A small pin, the pawl, follows the grooves of a worm and so moves a reel's line guide. It wears, and the owner replaces it. This part closes the hole that the pawl sits in. Heights are from the carriage's shoulder, pointing away from the worm.

- Carriage: brass, with a spigot 3.8 mm long. It is threaded M6 x 0.5 from height 1.2 to its end.
- Pawl: hardened, 3.44 mm in diameter, with its flat end at height 5.2. It must swivel freely, yet stay down in the groove.
- The carriage is 9 mm wide and runs to within 0.5 mm of the frame, so nothing may be wider.
- It is opened with a small screwdriver.
- Load: light push from the pawl as it reverses.
- Oil, salt spray; 20,000 a year.

The floor of the cap sets the pawl's depth, so it is a screwed cup that stops against the carriage's shoulder. It needs no adjusting. Tightening alone may not hold it against the pawl's reversals, and each turn that it backs off lets the pawl 0.5 mm farther out of the groove, so it is set with a drop of low-strength thread locker, which a small screwdriver can still break; the owner puts on a fresh drop with each new pawl. The floor is at 5.25 mm, which leaves the pawl 0.05 mm to swivel without climbing out of the groove.

Free-cutting brass C360 suits a small turned and tapped part, with nickel plating against salt and the thread masked. The mouth is relieved to 6.3 mm for the first 1.3 mm, because the spigot's thread stops short of the shoulder; without that relief the cap would jam before it seats. A little over 2 mm of thread engages, enough for a light push.

The outside is 7.6 mm, inside the carriage's width, with 0.65 mm of wall at the mouth. The end is 1.15 mm thick, so a screwdriver slot 1 mm wide and 0.6 mm deep still leaves 0.55 mm over the pawl. The outer edge has a 0.6 mm chamfer.

The part in FreeCAD (millimetres):

```python
"""Pawl cap."""

import FreeCAD as App
import Part
from FreeCAD import Vector

PAWL_END = 10.6

SPIGOT_D = 6
SPIGOT_Z = -5.4
RUN_OUT = 1.2
PAWL_CAP_FLOOR, PAWL_CAP_H, PAWL_CAP_SLOT = PAWL_END + SPIGOT_Z + 0.05, 6.4, (1, 0.6)
PAWL_CAP_D = 7.6

cap = Part.makeCylinder(PAWL_CAP_D / 2, PAWL_CAP_H)
cap = cap.makeChamfer(0.2, [e for e in cap.Edges if e.CenterOfMass.z < 0.01])
cap = cap.makeChamfer(0.6, [e for e in cap.Edges if e.CenterOfMass.z > PAWL_CAP_H - 0.01])

# stepped bore, open at the bottom
cap = cap.cut(Part.makeCylinder((SPIGOT_D + 0.3) / 2, RUN_OUT + 0.1))
cap = cap.cut(Part.makeCylinder(SPIGOT_D / 2, PAWL_CAP_FLOOR - 0.75))
cap = cap.cut(Part.makeCylinder((SPIGOT_D - 0.5) / 2, PAWL_CAP_FLOOR))

# screwdriver slot
slot = Part.makeBox(
    10, PAWL_CAP_SLOT[0], 2 * PAWL_CAP_SLOT[1],
    Vector(-5, -PAWL_CAP_SLOT[0] / 2, PAWL_CAP_H - PAWL_CAP_SLOT[1]),
)

result = cap.cut(slot)
Part.show(result)
```
